Pressing a toy robot's chest switches it on and off. This is the key that the child presses. Datum: the centre of the switch plunger, on the front face of the circuit board behind the chest.

- Switch: body 8 × 8 mm and 8 high; plunger 3 mm square, its tip at 13.5. Stroke 2.5, latching at 1.5, about 2 N.
- Opening in the chest: a trapezium 12.9 wide at 9.25 above the datum and 9.7 wide at 9.45 below. Its guide wall starts 12 in front of the board.
- Chest surface: 16.5 to 17.5 in front of the board.
- The key must stay reachable when latched, must not fall out or be pulled out through the opening, and must not overload the switch at the end of its stroke.
- It is fitted from inside.
- 100,000 a year; dry rooms, children's hands.

The key has to slide freely, stay in the chest and stop before the switch is harmed. It is one hollow ABS injection moulding, with 1.3 mm side walls.

The body leaves 0.3 mm to the opening all round where the guide wall starts, and 0.4 mm at the chest's surface, as both have 0.6° of draft. Its face stands up to 21 mm in front of the board, about 3.5 mm proud of the chest, so its 2.2 mm of travel never buries it.

A flange 1.2 mm wide at the rear rests behind the guide wall and keeps the key in. It runs round the sides and the bottom.

Inside, a block 5.2 mm high runs from side to side. It has a square pocket, 2.96 mm wide, that grips the 3 mm plunger. The block's end stands 2.2 mm off the switch body when the key is out. At 2.5 mm, the switch's whole stroke, there would be no margin: a hard push could land on the mechanism. The block stops the key 0.3 mm before the end of the stroke and 0.7 mm past the latching point; that the switch still latches and releases there must be tried.

The part in CadQuery (millimetres):

```python
"""Power key, drawn where it stands in the robot: X across, Y up, Z out of the chest.

The brief's datum, the plunger's centre on the board's front face, is at (0, 222.5, 24).
The parting plane named below is Z = 0, where the chest meets the back shell.
"""

import math
import cadquery as cq

THIN_WALL = 1.3
DRAFT, CORE_DRAFT = 1.2, 0.6
KEY, KEY_FACE, KEY_FLANGE, KEY_Z = [(6.2, 231.5), (4.6, 213.3)], 45, 36, 222.5
KEY_TRAVEL = 2.2  # the block then lands on the switch's body, 0.3 before the end of the switch's stroke
SWITCH_HEIGHT = 13.5
SWITCH_Y = 24
SWITCH = 8


def key_outline(z, by=0.0):
    """The key's outline at height z, moved outward with mitred corners."""
    (x1, y1), (x0, y0) = KEY
    outline = (
        cq.Workplane("XY", origin=(0, 0, z))
        .polyline([(x0, y0), (x1, y1), (-x1, y1), (-x0, y0)])
        .close()
    )
    return outline.offset2D(by, "intersection") if by else outline


def facets(points):
    """A faceted block that stands on the parting plane, under four corners and their mirror images."""
    a, b, c, d = points
    e, f, g, h = [(-x, y, z) for x, y, z in points]
    a0, d0, h0, e0 = [(x, y, 0) for x, y, _ in (a, d, h, e)]
    rims = [
        # top
        (a, b, f, e), (b, c, g, f), (c, d, h, g),
        (a, b, c), (a, c, d), (e, f, g), (e, g, h),
        # sides and base
        (a, d, d0, a0), (e, h, h0, e0), (a, e, e0, a0), (d, h, h0, d0),
        (a0, d0, h0, e0),
    ]
    faces = [
        cq.Face.makeFromWires(cq.Wire.makePolygon([cq.Vector(*p) for p in rim], close=True))
        for rim in rims
    ]
    return cq.Workplane(obj=cq.Solid.makeSolid(cq.Shell.makeShell(faces)))


crown = facets([
    (8, 233, KEY_FACE - 1.5),
    (5, 230.5, KEY_FACE),
    (3.6, 216, KEY_FACE - 0.6),
    (6.5, 211.5, KEY_FACE - 3),
])
back = KEY_FLANGE - 1.5
ceiling = KEY_FACE - 2.4

key = key_outline(back).extrude(KEY_FACE + 1 - back, taper=CORE_DRAFT).intersect(crown)

# flange, cut off short of the key's upper edge
flange_top = KEY[0][1] - 1.5
flange = key_outline(back, 1.2).extrude(1.45).intersect(
    cq.Workplane("XY")
    .center(0, (200 + flange_top) / 2)
    .rect(20, flange_top - 200)
    .extrude(KEY_FACE)
)
key = key.union(flange)

# hollow
key = key.cut(key_outline(back, -THIN_WALL).extrude(ceiling - back, taper=DRAFT))

# block over the switch, drawn from its wide end in the key's roof
block_end, block_root = SWITCH_Y + SWITCH + KEY_TRAVEL, KEY_FACE - 2
block_height = block_root - block_end
spread = 2 * block_height * math.tan(math.radians(CORE_DRAFT))
block = (
    cq.Workplane(cq.Plane((0, KEY_Z, block_root), (1, 0, 0), (0, 0, -1)))
    .rect(10 + spread, 5.2 + spread)
    .extrude(block_height, taper=CORE_DRAFT)
    .intersect(key_outline(0, -0.6).extrude(KEY_FACE))
)
key = key.union(block)

# takes the switch's 3 mm square plunger
key = key.cut(
    cq.Workplane("XY", origin=(0, KEY_Z, KEY_FLANGE - 2))
    .rect(2.96, 2.96)
    .extrude(SWITCH_Y + SWITCH_HEIGHT - (KEY_FLANGE - 2))
)

bore_depth = ceiling - KEY_FLANGE
bore = cq.Solid.makeCone(
    1.1,
    1.1 - bore_depth * math.tan(math.radians(DRAFT)),
    bore_depth,
    cq.Vector(0, KEY_Z, KEY_FLANGE),
    cq.Vector(0, 0, 1),
)
key = key.cut(cq.Workplane(obj=bore))

result = key
```
